The exhaust fan of a reflow oven tolerates air at 150 °C, but the chamber behind it gives off air at 240 °C. This part forms a box in which that air mixes with room air at 25 °C. Heights are from the fan's axis, depths from the rear face of the chamber's wall.
- The box sits against that wall, which ends 18 mm above the axis; a flat sheet continues it upward.
- Hot air leaves the wall through five louvres 96 mm wide, about 2,000 mm² open in all, from 50 mm below the axis to 2 mm above.
- Room air rises from slots in the case floor, 71 mm below the axis.
- The fan's inlet is at a depth of 12.5 mm: bore 115 mm, motor hub 64 mm. Shield the hub from the hot air.
- A felt arch, 116 to 126 mm across, seals the inlet's upper half and needs squeezing to 3.5 mm. Below it, the gap before the fan is open to the room air.
- With the fan standing, fumes must not rise out of the box.
- Yearly need: 3,000.

Equal parts of air at 240 and 25 °C mix to about 130 °C, 20 °C below the fan's limit, so the box needs a generous cold inlet. I leave its whole foot open: 123 x 8.5 mm, or about 1,050 mm². The foot ends 61 mm below the axis, under the lowest louvre, and the cold air has to rise past the hot. More room air enters the fan through the 3.5 mm gap below the felt arch: π x 115 / 2 x 3.5, or about 630 mm².

At the same suction, the mass of air goes with the area and the root of the density, and that root is 0.76 as great at 240 °C as at 25 °C. Cold air then counts 1,050 + 630 = 1,680 and hot air 2,000 x 0.76 = 1,520, so just over half is cold. The foot alone would give 41 % and about 152 °C, over the fan's limit, so the gap below the arch must stay clear.

The rear face stands at a depth of 9 mm, which leaves the felt its 3.5 mm before the fan. Three ports in that face follow the fan's annulus, from 65 to 115 mm across. The disc left in the middle covers the 64 mm hub. There is no fourth port at the bottom, where cold air would slip straight into the fan without mixing.

The top is folded over, because fumes rise when the fan stands. Folds alone wouldn't shut it: each upper corner leaves a slit about 1 mm wide and 8.5 mm long, and the top's front edge only butts on the flat sheet. So aluminium foil tape with silicone adhesive, 20 mm wide and good for 300 °C, goes over both corners and along that edge after welding. Along the edge it covers the 9 mm deep top and folds down over the sheet's far face. Side laps 8 mm wide take the spot welds.

It carries almost no load, so 0.5 mm stainless 304 is enough, and it resists hot flux fumes. Laser cutting and straight folds need no die at 3,000 a year.

The part in OpenSCAD (millimetres):

```openscad
// Fan shroud. A hood whose laps are welded to the chamber's rear wall, with its middle on the y axis, which is the fan's.
// The wall's rear face, from which depths are counted, lies at y = 216.5; z points up.
// It has no port at the bottom, so cold air from its open foot rises past the louvres.

$fn = 96;
eps = 0.01;

CORNER_GAP = 0.2;  // from the end of a fold to the next bend
HOOD_T = 0.5;
CHAMBER_Y = 216.5;
// the mixing box between the rear louvres and the fan
SHROUD_W = 124;
SHROUD_Y = 225.5;
SHROUD_LAP = 8;
// the disc that the ports leave shields the fan's motor
PORT_RADIUS = 45;
PORT_SLOT = 25;
PORT_SPOKE = 5;
PORT_SPOKES = 4;

function left(a, b) = [a.y - b.y, b.x - a.x] / norm(b - a);

// One side of the bend at p, between sheets with left normals m and n; shift is 0 on the line, t on the other side.
function bend(p, m, n, t, shift) =
    let (
        turn = atan2(m.x * n.y - m.y * n.x, m * n),
        d = turn > 0 ? 2 * t : -t,  // the inner radius is t
        centre = p + (m + n) * d / (1 + m * n),
        start = atan2(m.y, m.x),
        steps = $fn / 4
    )
    [for (i = [0:steps])
        let (a = start + turn * i / steps)
        centre + (shift - d) * [cos(a), sin(a)]];

function side(corners, t, shift) =
    let (last = len(corners) - 1)
    [
        corners[0] + shift * left(corners[0], corners[1]),
        for (k = [1:last - 1])
            each bend(corners[k], left(corners[k - 1], corners[k]), left(corners[k], corners[k + 1]), t, shift),
        corners[last] + shift * left(corners[last - 1], corners[last])
    ];

// Section of a sheet that runs along the corners and lies to their left.
module folded(corners, t) {
    other = side(corners, t, t);
    polygon(concat(side(corners, t, 0), [for (i = [len(other) - 1:-1:0]) other[i]]));
}

// Ring slots between spokes.
module guard_slots(radius, slot, spoke, spokes) {
    difference() {
        circle(radius + slot / 2, $fn = 288);
        circle(radius - slot / 2, $fn = 288);
        for (k = [0:spokes - 1])
            rotate(180 / spokes + k * 360 / spokes)
                translate([0, -spoke / 2])
                    square([2 * radius, spoke]);
    }
}

half = SHROUD_W / 2;
lap_y = CHAMBER_Y + HOOD_T;
length = 2 * (half - 2 * HOOD_T - CORNER_GAP);
hat = [
    [half + SHROUD_LAP, lap_y], [half, lap_y], [half, SHROUD_Y],
    [-half, SHROUD_Y], [-half, lap_y], [-half - SHROUD_LAP, lap_y]
];

difference() {
    union() {
        // back, sides and laps
        linear_extrude(length, center = true)
            folded(hat, HOOD_T);
        // back and top; after welding, foil tape shuts the top's two corners and its front edge
        rotate([90, 0, 90])
            linear_extrude(length, center = true)
                folded([[SHROUD_Y, 0], [SHROUD_Y, half], [CHAMBER_Y, half]], HOOD_T);
    }
    // ports at the sides and the top
    translate([0, SHROUD_Y + eps, 0])
        rotate([90, 0, 0])
            linear_extrude(HOOD_T + 2 * eps)
                difference() {
                    guard_slots(PORT_RADIUS, PORT_SLOT, PORT_SPOKE, PORT_SPOKES);
                    polygon([[0, 0], [-half, -half], [half, -half]]);
                }
}
```
